A ring behind a car lock turns 40° anticlockwise, seen from the front, to lock. This arm turns with it, linking it to the central locking and working a switch. Depths are from the lock's face, angles from horizontal right with the ring unlocked.

The ring's back face is at 40. Arm and ring share a 5.9 mm shaft; a 9 mm clip retains the arm at 42.5. A 3 mm peg stands on the ring 7.3 from the axis at -121°, up to 42.3 deep.

A plastic rod clip snaps into a 5.1 mm hole in a 2.5 mm wall, 20.2 from the axis at -121°, with its front face at 40. The rod pushes and pulls with 20 N.

The switch plunger is at -68°, 21.5 from the axis and 37.5 deep. Leave it free when unlocked and press it 1 mm outward when locked. A fixed guard reaches 18.3 from the axis, up to 36.6 deep.

Wet, -40 to +80 °C; 50,000 a year.

One moulding can combine the lever and the cam, so the arm is glass-filled nylon (PA6-GF30), parted at its flat rear face.

The arm is 2.5 thick and 7.6 wide. Its 6.1 mm bore runs on the shaft and a 3.2 mm hole takes the peg, so it needs no fastener of its own. The weakest section is at the peg's hole: 20 N x 12.9 mm over 22 mm³ gives 12 MPa, which is low for this nylon.

The eye has a 5.1 mm hole and a rim round its front. From the eye a curved cam runs forward to 35 deep, outside the guard by 0.4 mm.

The cam's outer edge is not concentric with the shaft. At the plunger it lies 21.2 from the axis when unlocked, so the plunger is free. After 40° it lies 22.7 out at the rear face. With draft, that presses the plunger by about 1.1 mm.

The part in CadQuery (millimetres):

```python
"""Cam arm."""

from math import cos, radians, sin
import cadquery as cq

DRAFT = 1
CAST_FIT = 0.2
RING_BORE = 6.1
RING_BACK = 40
ARM_T, ARM_R, ARM_ANGLE, ARM_EYE_R, ARM_RIM = 2.5, 20.2, -121, 4.9, 38.5
ARM_HUB, ARM_W, PEG_AT, PEG_D = 4.2, 7.6, 7.3, 3
CAM_FRONT, CAM_STEP, CAM_MARKS = 35, 40.5, [(-4.2, -20.1), (4.4, -19.7)]
CAM_NOTCH = 1.2, 6, 17  # width, length, angle
CAM_INNER, CAM_OUTER = [(-5.5, -17.9), (1.3, -18.7), (7.6, -17.2)], [(8.3, -19.5), (2.5, -21.5), (-8, -21.4)]
ROD_HOLE = 5.1


def polar(r, angle):
    return r * cos(radians(angle)), r * sin(radians(angle))


ARM_BACK = RING_BACK + ARM_T


def sketch_at(depth):
    """An XZ workplane at y = depth; it extrudes towards -y."""
    return cq.Workplane("XZ", origin=(0, depth, 0))


eye = polar(ARM_R, ARM_ANGLE)

arm = sketch_at(ARM_BACK).circle(ARM_HUB).extrude(ARM_T, taper=DRAFT)
arm = arm.union(
    sketch_at(ARM_BACK)
    .transformed(rotate=(0, 0, ARM_ANGLE))
    .center(ARM_R / 2, 0)
    .rect(ARM_R, ARM_W)
    .extrude(ARM_T, taper=DRAFT)
)

# Cupped eye for the actuator rod's clip, and the cam for the handle's switch, with its ejector marks
arm = arm.union(
    sketch_at(ARM_BACK).pushPoints([eye]).circle(ARM_EYE_R).extrude(ARM_BACK - ARM_RIM, taper=DRAFT)
)
arm = arm.cut(
    sketch_at(ARM_RIM).pushPoints([eye]).circle(ARM_EYE_R - 1.2).extrude(ARM_RIM - RING_BACK, taper=DRAFT)
)
arm = arm.union(
    sketch_at(ARM_BACK)
    .moveTo(*CAM_INNER[0])
    .threePointArc(*CAM_INNER[1:])
    .lineTo(*CAM_OUTER[0])
    .threePointArc(*CAM_OUTER[1:])
    .close()
    .extrude(ARM_BACK - CAM_FRONT, taper=DRAFT)
)
notch_width, notch_length, notch_angle = CAM_NOTCH
arm = arm.cut(
    sketch_at(ARM_BACK)
    .transformed(offset=(*CAM_OUTER[0], 0), rotate=(0, 0, notch_angle))
    .rect(notch_width, notch_length)
    .extrude(ARM_BACK - CAM_STEP, taper=DRAFT)
)
arm = arm.cut(sketch_at(CAM_FRONT).pushPoints(CAM_MARKS).circle(0.9).extrude(-0.2, taper=DRAFT))

arm = arm.cut(
    sketch_at(ARM_BACK)
    .circle(RING_BORE / 2)
    .pushPoints([polar(PEG_AT, ARM_ANGLE)])
    .circle((PEG_D + CAST_FIT) / 2)
    .pushPoints([eye])
    .circle(ROD_HOLE / 2)
    .extrude(ARM_T, taper=-DRAFT)
)

result = arm
```
